This part turns on the elbow of a robot arm and carries the upper link, driven by a belt pulley in the lower link. Heights are in mm above its lowest permitted point.

- Bearings inside: two of 12 x 21 x 5 with a 15 spacer, from 1 to 26. An M22 x 0.5 ring, 3 high, clamps the outer rings from above.
- Pulley: a toothed ring with a 24 bore, 12 high, from 0 to 12. It passes up to 1.8 N m and must not squeeze the lower bearing.
- Lower link: its opening is 34 diameter up to 20, then 40.6 up to its top at 22. Dust must not escape, and nothing may rub.
- Upper link: underside at 25, with a 40 recess to 29.5; four M3 screws on a 15.5 radius and a 3 mm dowel at 45° to them.
- Tilt: 2 N m.
- Yearly need: 150.

The space between bearing and pulley bore is only 1.5 mm, which calls for a stiff metal. I turn the hub from 303 stainless, with pilot, bearing seat and thread in one chucking.

The pulley is pressed on, but only over a 4 mm band of 24.05 mm diameter, from 8 to 12 mm up. The lower bearing ends at 6 mm. Below the band the sleeve drops to 23.5 mm, so the press fit does not close the bearing's seat.

Above the pulley the body is 33.4 mm, then 39.96 mm from 20.3 mm up. In the lower link's stepped opening this leaves gaps of 0.3 mm that turn a corner, so dust is held back without contact. The same 39.96 mm is the pilot for the upper link.

The bearings' middles stand 20 mm apart, so 2 N m of tilt gives 100 N on each. A 1 mm lip carries the lower outer ring.

CAD program (FreeCAD, mm):

```python
"""Elbow hub."""

import math

import FreeCAD as App
import Part
from FreeCAD import Vector

FIT = 0.04  # comes off a spigot or spacer that slides into its bore
EDGE = 0.3  # lead-in on turned edges and seats
BASE_T = 8
COLUMN_H = 124
TOP_T = 8
Z_SEAM = BASE_T + COLUMN_H
Z_TOP = Z_SEAM + TOP_T
LOWER_H = 31
Z_LOWER = Z_TOP + 2
Z_UPPER = Z_LOWER + LOWER_H + 3
JOINT_OD, JOINT_W = 21, 5  # 71801
ELBOW_SPACER = 15
JOINT_OUTER_LAND = 18.6
ELBOW_STACK = 2 * JOINT_W + ELBOW_SPACER
LIP = 1  # under the outer rings of a joint
NUT_H = 3.5
RING_THREAD = 22
RING_RELIEF_W = 1.5
LABYRINTH = 0.3  # the stepped gap round each hub, between a belt's room and the clean air
BELT_W = 10
TRACK = BELT_W + 1
FLANGE_T = 1
DOWEL = 3
Z_FLANGE = Z_LOWER
SHAFT_FLANGE_T = 5
Z_FLANGE_TOP = Z_FLANGE + SHAFT_FLANGE_T
Z_SHOULDER_PULLEY = Z_FLANGE_TOP  # it stands on the lock nut
SHOULDER_HUB_H = 4
Z_LOWER_BELT = Z_SHOULDER_PULLEY + SHOULDER_HUB_H + FLANGE_T + TRACK / 2
HUB_D = 40  # the steel hub between the links
HUB_BODY, HUB_SLEEVE, HUB_SUNK, HUB_RECESS, HUB_SCREW_R = 33.4, 24, 2, 4.5, 15.5
SLEEVE_PRESS, PRESS_BAND, SLEEVE_RELIEF = 0.05, 4, 0.5  # the elbow pulley grips the hub only above the lower bearing
Z_ELBOW_PULLEY = Z_UPPER + HUB_RECESS  # the fixed one, on the lock nut
Z_ELBOW_STACK = Z_ELBOW_PULLEY - NUT_H - ELBOW_STACK
Z_HUB = Z_ELBOW_STACK - LIP
PITCHES = {2: 0.4, 2.5: 0.45, 3: 0.5, 4: 0.7, 5: 0.8}
PRESS = {DOWEL: 0.02}


def revolved(points):
    """A solid of revolution about Z from the (radius, height) corners of its section."""
    corners = [Vector(r, 0, z) for r, z in points]
    section = Part.Face(Part.makePolygon(corners + corners[:1]))
    return section.revolve(Vector(0, 0, 0), Vector(0, 0, 1), 360)


def drill(spots, z, rim, bore, bottom):
    """Tools for blind holes down from z: rim holds (radius, depth) corners above the drilled bore."""
    tip = bottom + bore / 2 * math.tan(math.radians(20))
    points = [(0, 0), *rim, (bore / 2, bottom), (0, tip)]
    tool = revolved([(r, -depth) for r, depth in points])
    return [tool.translated(Vector(x, y, z)) for x, y in spots]


def tapped(spots, z, size, depth):
    pitch = PITCHES[size]
    bore = round(size - pitch, 2)
    rim = [(size / 2, 0), (size / 2, depth), (bore / 2, depth)]
    return drill(spots, z, rim, bore, depth + 3 * pitch)


def dowelled(spots, z, depth, d=DOWEL, tight=False):
    """Reamed holes; a tight one is the one that its pin is pressed into."""
    sink = d + 2 * EDGE
    reamed = d - PRESS[d] if tight else d
    bore = round(reamed - 0.2, 1)
    rim = [(sink / 2, 0), (reamed / 2, (sink - reamed) / 2), (reamed / 2, depth), (bore / 2, depth)]
    return drill(spots, z, rim, bore, depth + 0.6)


def polar(radius, *angles):
    return [(radius * math.cos(math.radians(a)), radius * math.sin(math.radians(a))) for a in angles]


SQUARE = (0, 90, 180, 270)


class Thread(float):
    """The major diameter of a step with a fine thread."""


class Relief(float):
    """The diameter of a square groove, at a thread's end or for a seal."""


def contour(steps, bore=False, edge=EDGE):
    """Radius and height along (diameter, length) steps, with a lead-in on each edge that stands out."""
    points, z, out = [], 0, -1 if bore else 1

    def lead_in(d, length, other):
        rise = out * (d - other) / 2
        if rise <= 1.5 * edge or isinstance(other, Relief):
            return 0
        return min(rise if rise < 2 * edge else edge, 0.4 * length)

    for k, (d, length) in enumerate(steps):
        first, last = (lead_in(d, length, steps[i][0] if 0 <= i < len(steps) else d - 9 * out) for i in (k - 1, k + 1))
        points += [(d / 2 - out * first, z), (d / 2, z + first), (d / 2, z + length - last), (d / 2 - out * last, z + length)]
        z += length
    return [p for p, q in zip(points, [None, *points]) if q is None or math.dist(p, q) > 1e-6]


def stepped(z, *levels):
    """(diameter, length) steps from (diameter, height of its upper end), starting at z."""
    return [(d, top - below) for (d, top), below in zip(levels, [z, *(top for _, top in levels)])]


def ring_seat(outside, stack, thread, above):
    """Steps of a bore from its lip up: the seat of a bearing pair, a relief, and the clamp ring's thread."""
    return [(outside, stack + 0.5 - RING_RELIEF_W), (Relief(thread + 0.2), RING_RELIEF_W), (Thread(thread), above - 0.5)]


ELBOW_PULLEY_H = Z_LOWER_BELT + TRACK / 2 - Z_HUB
outside = stepped(
    Z_HUB,
    (HUB_SLEEVE - SLEEVE_RELIEF, Z_HUB + ELBOW_PULLEY_H - PRESS_BAND),
    (HUB_SLEEVE + SLEEVE_PRESS, Z_HUB + ELBOW_PULLEY_H),
    (HUB_BODY, Z_LOWER + LOWER_H - HUB_SUNK + LABYRINTH),
    (HUB_D - FIT, Z_UPPER + HUB_RECESS),
)
inside = [(JOINT_OUTER_LAND, LIP), *ring_seat(JOINT_OD, ELBOW_STACK, RING_THREAD, NUT_H)]
height = sum(length for _, length in outside)

HUB_SCREWS, HUB_DOWEL = polar(HUB_SCREW_R, *SQUARE), polar(HUB_SCREW_R, 45)
ELBOW_HUB_HOLES = [*tapped(HUB_SCREWS, height, 3, 5.5), *dowelled(HUB_DOWEL, height, 3, tight=True)]

piece = revolved(contour(outside) + contour(inside, True)[::-1])
for hole in ELBOW_HUB_HOLES:
    piece = piece.cut(hole)

result = piece
Part.show(result)
```
